Under each of a jib's two pivots a spring-loaded drag brake needs a housing that also keeps dust out of the bearing. Datum: pivot axis, z = 0 at the lug's face, z pointing away from it.

The lug's round end is 120 mm across, with three M6 threads on a 100 mm circle, 14 mm deep. The brake parts to be enclosed are a rim 84 mm across up to z 7, a bell 67 mm across up to z 20.8, and springs and a pressure piece 40 mm across up to z 27.1. The pressure piece needs another 1.3 mm for adjustment. All but the lining turn with the pivot.

An M8 set screw on the axis, with a lock nut outside, presses on the pressure piece with 880 N. The cap takes that reaction. 300 a year.

The parts inside get narrower in steps, so I make the outside a cone. It is 116 mm across at the lug, with a straight rim 11 mm high, and tapers to a 36 mm flat at z 36 for the lock nut.

Everything is round, so the cap is turned from a sawn disc of 6061-T6 and anodised. The inside follows the brake with 1.2 mm of room around each turning step. The wall is about 3 mm at the corner above the bell and 2.2 mm beside the screw heads.

The recess ends at z 28.4. That leaves the adjustment travel and 7.6 mm of M8 thread for the set screw. The 880 N is shared by three M6 screws, under 300 N each. Their heads sit in 11 mm counterbores that cut through the cone to a flat seat at z 10, so a 20 mm screw gets 10 mm of thread in the lug.

CAD program (build123d, mm):

```python
"""Bearing cap."""

from build123d import *

M4 = 4
M5 = 5
M6 = 6
M8 = 8
M10 = 10
M12 = 12
M16 = 16
M20 = 20
CLEAR = {M4: 4.5, M5: 5.5, M6: 6.6, M8: 9, M10: 11, M12: 13.5, M16: 16.5, M20: 22}
TAPER_T = 19
SEAT_DEPTH = 17
CONE_PROUD = TAPER_T - SEAT_DEPTH
PIN_THREAD = 13
SHIELD_T = 0.3
PIN_SEAT = CONE_PROUD + SHIELD_T
CAP_D, CAP_RIM, CAP_H, CAP_TIP_D, CAP_PCD, CAP_SEAT = 116, 11, 36, 36, 100, 10
COUNTERBORE = 11  # for an M6 cap screw
LINING_OD = 84
LINING_T = 3
BRAKE_BORE, BRAKE_WALL, BRAKE_T, BRAKE_WEAR, BRAKE_ROOM = 61, 3, 4, 1.5, 1.2
BRAKE_FLOOR = PIN_SEAT + PIN_THREAD + BRAKE_WEAR
DISC_OD = 40
DISC_FREE = 2.3
DISC_SQUEEZE = 0.65
DISC_H = DISC_FREE - DISC_SQUEEZE
PRESSER_Z = BRAKE_FLOOR + BRAKE_T + 2 * DISC_H
PRESSER_T = 3
CAP_ROOM = PRESSER_Z + PRESSER_T + 2 * DISC_SQUEEZE


def spin(*outline, mode=Mode.ADD):
    """Revolves a half section of (radius, z) corners about z."""
    with BuildSketch(Plane.XZ) as half:
        with BuildLine():
            Polyline(*outline, close=True)
        make_face()
    revolve(half.sketch, Axis.Z, mode=mode)


r, rim, wall, disc = CAP_D / 2, LINING_OD / 2 + BRAKE_ROOM, BRAKE_BORE / 2 + BRAKE_WALL + BRAKE_ROOM, DISC_OD / 2 + BRAKE_ROOM
over_rim, over_floor = LINING_T + BRAKE_T + BRAKE_ROOM, BRAKE_FLOOR + BRAKE_T + BRAKE_ROOM
with BuildPart() as cap:
    spin((M8 / 2, CAP_ROOM), (disc, CAP_ROOM), (disc, over_floor), (wall, over_floor), (wall, over_rim), (rim, over_rim), (rim, 0), (r, 0), (r, CAP_RIM),
         (CAP_TIP_D / 2, CAP_H), (M8 / 2, CAP_H))
    with Locations((0, 0, CAP_H)), PolarLocations(CAP_PCD / 2, 3):
        CounterBoreHole(CLEAR[M6] / 2, COUNTERBORE / 2, CAP_H - CAP_SEAT)

result = cap.part
```
